The turning shell of a drone's outer-rotor motor joins magnets, shaft and propeller; 48,000 are needed a year. Depths are from its top face. The magnet ring, 146.94 mm outside and 27 mm high, lies from 13 to 40 mm deep and runs 0.6 mm from the stator. A ground shaft of 17.04 mm is pressed in from above; its 22 mm head rests on the top face. The upper bearing's inner ring, 22.8 mm outside, is met at 14 mm, inside a fixed housing with a 29 mm opening whose top is at 11 mm. The windings' ends reach up to 9 mm deep between 54 and 65 mm radius. A fixed cover's edge below is at 43.2 mm. The propeller's yoke bolts on top with M6 screws at x = ±26, y = ±27, and brings 440 N of lift and 30 N m at up to 2,150 rpm. The windings need cooling air.

A 0.6 mm air gap decides how this piece is made. It is die-cast in A380 for its ribs and bosses, then the 147 mm magnet seat and the 17 mm shaft bore are turned in one chucking, so they share an axis.

The top is 3 mm thick and the outside 152 mm, which leaves about 2.5 mm of wall round the magnets. A shoulder at 13 mm depth sets their height. The hub narrows to 22.4 mm at its lower end, passes into the bearing housing and meets the inner ring.

Four bosses, 12.5 mm in diameter and 11 mm deep, take the yoke's screws. At 37.5 mm radius each screw carries 30 N m / (4 x 0.0375 m) = 200 N of torque load. A rib runs from the hub past each boss to the rim, ending 2.5 mm above the windings. The ribs also fan air, which passes through twelve 7 mm holes at 60 mm radius.

The part in CadQuery (millimetres):

```python
"""Rotor bell. z points up and the top face is at z = 115, so a depth below that face is 115 - z."""

import math
import cadquery as cq

UP, DOWN = cq.Vector(0, 0, 1), cq.Vector(0, 0, -1)


def corners4(a, b):
    return [(a, b), (-a, b), (-a, -b), (a, -b)]


def polar(r, degrees):
    return r * math.cos(math.radians(degrees)), r * math.sin(math.radians(degrees))


STATOR_H = 27
STATOR_Z = 75
BELL_D, BELL_BORE, BELL_FROM, BELL_SEAM, BELL_TOP = 152, 147, 73, 106, 115
HUB_TO = 104
SHAFT_D = 17
BEARING_W = 10
BEARING_Z = (47, 91)
YOKE_SCREWS = corners4(26, 27)


def lean(length, draft):
    return abs(length) * math.tan(math.radians(draft))


def peg(at, d, start, end, draft):
    """A round boss, or cored hole, of diameter d at start."""
    height = abs(end - start)
    way = UP if end > start else DOWN
    return cq.Workplane(obj=cq.Solid.makeCone(d / 2, d / 2 - lean(height, draft), height, cq.Vector(*at, start), way))


def round_edge(body, edge_radius, fillet_radius):
    """Fillets the circular edge of that radius."""
    return body.edges("%CIRCLE").filter(lambda e: abs(e.radius() - edge_radius) < 1e-3).fillet(fillet_radius)


BEARING_SHOULDER = BEARING_Z[1] + BEARING_W
BELL_VENTS = [polar(60, a) for a in range(0, 360, 30)]
BELL_UNDER = BELL_TOP - 3

r, seat, stop, hole = BELL_D / 2, BELL_BORE / 2, STATOR_Z + STATOR_H, SHAFT_D / 2

bell = (
    cq.Workplane("XZ")
    .polyline([
        (hole, BELL_TOP), (hole, BEARING_SHOULDER),
        (11.2, BEARING_SHOULDER), (11.5, HUB_TO + 1), (14, HUB_TO + 2), (14.3, BELL_UNDER),
        (seat - 2, BELL_UNDER), (seat - 1.6, stop),
        (seat, stop), (seat, BELL_FROM + 0.5), (seat + 0.5, BELL_FROM),
        (r + 0.3, BELL_FROM), (r - 0.25, BELL_SEAM), (r - 1, BELL_SEAM), (r - 1.2, BELL_TOP),
    ])
    .close()
    .revolve(360, (0, 0, 0), (0, 1, 0))
)
bell = round_edge(bell, 14.3, 1.5)
bell = round_edge(bell, seat - 2, 2)
bell = round_edge(bell, r - 1.2, 3)

# ribs, which also fan air through the windings
rib_from, rib_to, rib_w, rib_h = 13, seat - 1.5, 3.4, 1 + 3.5
rib_l, narrowing = rib_to - rib_from, 2 * lean(rib_h, 3)
rib = (
    cq.Workplane("XY", origin=((rib_from + rib_to) / 2, 0, BELL_UNDER + 1))
    .rect(rib_l, rib_w)
    .workplane(offset=-rib_h)
    .rect(rib_l - narrowing, rib_w - narrowing)
    .loft(ruled=True)
)
for x, y in YOKE_SCREWS:
    bell = bell.union(rib.rotate((0, 0, 0), (0, 0, 1), math.degrees(math.atan2(y, x))))

for at in YOKE_SCREWS:
    bell = bell.union(peg(at, 12.5, BELL_UNDER + 1, BELL_TOP - 11, 3))
for at in BELL_VENTS:
    bell = bell.cut(peg(at, 7, BELL_UNDER - 1, BELL_TOP + 1, 4))

# A thread is plain at its major diameter.
result = (
    bell.copyWorkplane(cq.Workplane("XY", origin=(0, 0, BELL_TOP)))
    .pushPoints(YOKE_SCREWS)
    .hole(6, 12)
)
```
